An 18 mm torch cable runs through the hollow last motor of a welding robot, whose rotor spins at up to about 4,200 rpm; this part keeps the two apart. The datum is the motor's mounting face. The rotor's bore is 27 mm. Behind, the standing encoder cap ends at 48 mm and has two M3 threads, 20.5 mm either side of the axis. A quarter turn from them is an 8 mm cable socket, 22.5 mm off the axis. In front, the slowly turning output hub narrows to 25.6 mm between 22 and 28 mm, and the tool's spigot begins at 31 mm. Behind the cap there is room for 10 mm within a 76 mm bore. The cable twists and slides a little. Thirty a year.

The tube has to stand still, so it is screwed to the encoder cap and passes through the rotor into the output hub. Its outside is 25 mm, 1 mm clear of the rotor all round. With a 1.5 mm wall the bore is 22 mm, which leaves the cable 2 mm all round.

A long thin tube held at one end could touch the rotor. It therefore reaches 29 mm ahead of the datum, through the hub's narrow part, where 0.3 mm of play steadies it. It ends 2 mm short of the tool's spigot.

At the back the mouth is rounded to 5 mm so that the cable doesn't rub on an edge. It stands 6 mm behind the cap. Two ears, 9 mm wide and 3 mm thick, take the M3 screws and leave the cable socket free.

PA12 is kind to the cable's sheath, and powder printing makes tube, mouth and ears in one piece without a mould.

The model, in CadQuery:

```python
"""Turn guide tube."""

import cadquery as cq

CLEAR = {3: 3.4, 4: 4.5, 5: 5.5, 6: 6.6, 8: 9, 10: 11, 12: 13.5, 16: 17.5, 20: 22}  # ISO 273 medium


def grid(us, vs):
    return [(u, v) for u in us for v in vs]


def row(count, pitch, middle=0):
    return [middle + (k - (count - 1) / 2) * pitch for k in range(count)]


TURN_SERVO = {"bore": 27, "stator": 26, "brake": 12, "encoder": 10}  # flat, so that the torch cable has room to bend behind it
GUIDE_TUBE_GAP = 1
GUIDE_TUBE_T = 1.5
GUIDE_TUBE_EAR_T = 3
TURN_GEAR = {"high": 34}
TOOL_PILOT_DEPTH = 6


def servo_length(servo):
    return servo["stator"] + servo["brake"] + servo["encoder"]


def guide_tube_screws(servo):
    return grid([0], row(2, servo["bore"] + 14))


servo = TURN_SERVO
reach = TURN_GEAR["high"] - TOOL_PILOT_DEPTH + 1

r, top = servo["bore"] / 2 - GUIDE_TUBE_GAP, servo_length(servo)
bore, mouth = r - GUIDE_TUBE_T, servo["bore"] / 2 + 4

ears = (
    cq.Workplane("XY", origin=(0, 0, top))
    .slot2D(servo["bore"] + 23, 9, 90)
    .extrude(GUIDE_TUBE_EAR_T)
    .pushPoints(guide_tube_screws(servo))
    .circle(CLEAR[3] / 2)
    .cutBlind(GUIDE_TUBE_EAR_T)
    .moveTo(0, 0)
    .circle(mouth - 1)
    .cutBlind(GUIDE_TUBE_EAR_T)
)

tube = (
    cq.Workplane("XZ")
    .moveTo(bore + 0.4, -reach)
    .lineTo(r - 0.4, -reach)
    .lineTo(r, 1 - reach)
    .lineTo(r, top)
    .lineTo(mouth, top)
    .lineTo(mouth, top + 6)
    .lineTo(bore + 5, top + 6)
    .tangentArcPoint((bore, top + 1), relative=False)
    .lineTo(bore, 1 - reach)
    .close()
    .revolve(360, (0, 0, 0), (0, 1, 0))
)

result = tube.union(ears)
```
